Crews lock each folding arm by hand, often with wet gloves, and this is the piece they turn. It draws the joint's two halves together and keeps water out.

Distances are from the fold, outboard positive. The inner half has a 54 mm flange ending at -32, an O-ring (47 mm inside, 2 mm cord) in a 47 mm groove at -28, a 50 x 1.5 male thread from -25.5 to -15.5, and then a 48.2 mm nose. The outer half has the same 48.2 mm nose as far as a shoulder at +18, and is 45 mm beyond it. Released, the collar must slide 48 mm outboard to free the fold; a 48 mm ring stands at +83.

Thrust presses the halves together. A hard landing tries to open them with about 25 N m, about a pin 15 mm below the axis. 800 a year.

It is a union nut: a thread at one end, and at the other a 2.5 mm lip that catches the outer half's shoulder. The landing load pulls on the lip's top edge, 38 mm above the pin, with 25 / 0.038 = 660 N, which is little for 6061-T6. The size is set by what it must pass over.

I turn it from thick tube, 52 mm long. The O-ring runs in a plain 50.5 mm bore, which squeezes its cord by 12% and also keeps the collar from working loose. That bore runs on to -23.5, 2 mm past the inboard end of the male thread. With its thread from -25.5, the collar would have no travel left when the lip meets the shoulder, and could jam on the plain 50 mm land before it draws the halves tight. This one can go on for 1 mm, up to the flange. Its 8 mm of thread let go after six turns, and the collar then slides. A 48.4 mm bore guides it on both noses, and the lip opens to 45.3 mm to pass the outer half.

Outside it is 56 mm, with a 58 mm band round the seal and most of the thread. Twelve milled flutes, 1.3 mm deep, give wet gloves a grip. They leave about 1.5 mm of wall at worst, where they just reach the thread's relief, and 2.5 mm elsewhere.

At the outboard end, bare metal alone would let water creep through the 0.15 mm gap round the outer half and under the lip. So the lip's inner face lies at +18.5, and a flat ring of nylon 12, 48.2 mm outside, 45.3 mm inside and 0.5 mm thick, is glued to it and presses on the shoulder. Common nylon would swell too wide for the 48.4 mm bore when wet.

CAD program (build123d, mm):

```python
"""Lock collar."""

from build123d import *

SLEEVE_D = 45
PILOT_D = 48.2
LOCK_THREAD = 50
THREAD_FROM = -23.5  # 2 mm past the male thread's inboard end, so that the collar can still draw the halves tight
THREAD_TO = -15.5
LIP_X = 18  # the outer half's shoulder
LIP_RING_T = 0.5  # a flat nylon 12 ring, glued to the lip's inner face, seals on the shoulder
COLLAR_FROM, COLLAR_TO, COLLAR_D, BAND_D, BAND_TO, COLLAR_BORE, FLUTES, FLUTE_D = -31, 21, 56, 58, -18, 50.5, 12, 13


def outline(points, plane=Plane.XY):
    """A face inside the points; a third number rounds that corner."""
    with BuildSketch(mode=Mode.PRIVATE) as sketch:
        Polygon(*[p[:2] for p in points], align=None)
        for x, y, radius in (p for p in points if len(p) == 3):
            fillet(sketch.vertices().sort_by_distance((x, y, 0))[0], radius)
    face = sketch.sketch.face()
    return plane * (face if face.normal_at().Z > 0 else -face)


def spin(profile, axis=Axis.Z, mode=Mode.ADD):
    """Turns a profile of (diameter, length) points about the axis."""
    points = [(d / 2, h) if axis == Axis.Z else (h, d / 2) for d, h in profile]
    revolve(outline(points, Plane.XZ), axis, mode=mode)


COLLAR_OUTSIDE = [(BAND_D - 2, COLLAR_FROM), (BAND_D, COLLAR_FROM + 1), (BAND_D, BAND_TO - 1), (COLLAR_D, BAND_TO), (COLLAR_D, COLLAR_TO - 2), (COLLAR_D - 3, COLLAR_TO)]
COLLAR_CORE, THREAD_RELIEF = PILOT_D + 0.2, 3
COLLAR_INSIDE = [(COLLAR_BORE + 1.2, COLLAR_FROM), (COLLAR_BORE, COLLAR_FROM + 1.2), (COLLAR_BORE, THREAD_FROM), (LOCK_THREAD, THREAD_FROM), (LOCK_THREAD, THREAD_TO), (COLLAR_BORE, THREAD_TO),
                 (COLLAR_BORE, THREAD_TO + THREAD_RELIEF), (COLLAR_CORE, THREAD_TO + THREAD_RELIEF), (COLLAR_CORE, LIP_X + LIP_RING_T), (SLEEVE_D + 0.3, LIP_X + LIP_RING_T), (SLEEVE_D + 0.3, COLLAR_TO)]
FLUTE_AT, FLUTE_END = COLLAR_D / 2 + FLUTE_D / 2 - 1.3, BAND_TO + 5

with BuildPart() as part:
    spin(COLLAR_OUTSIDE + COLLAR_INSIDE[::-1])
    with BuildSketch(Plane.XY.offset(FLUTE_END)):
        with PolarLocations(FLUTE_AT, FLUTES):
            Circle(FLUTE_D / 2)
    extrude(amount=COLLAR_TO - FLUTE_END, mode=Mode.SUBTRACT)

result = part.part
```
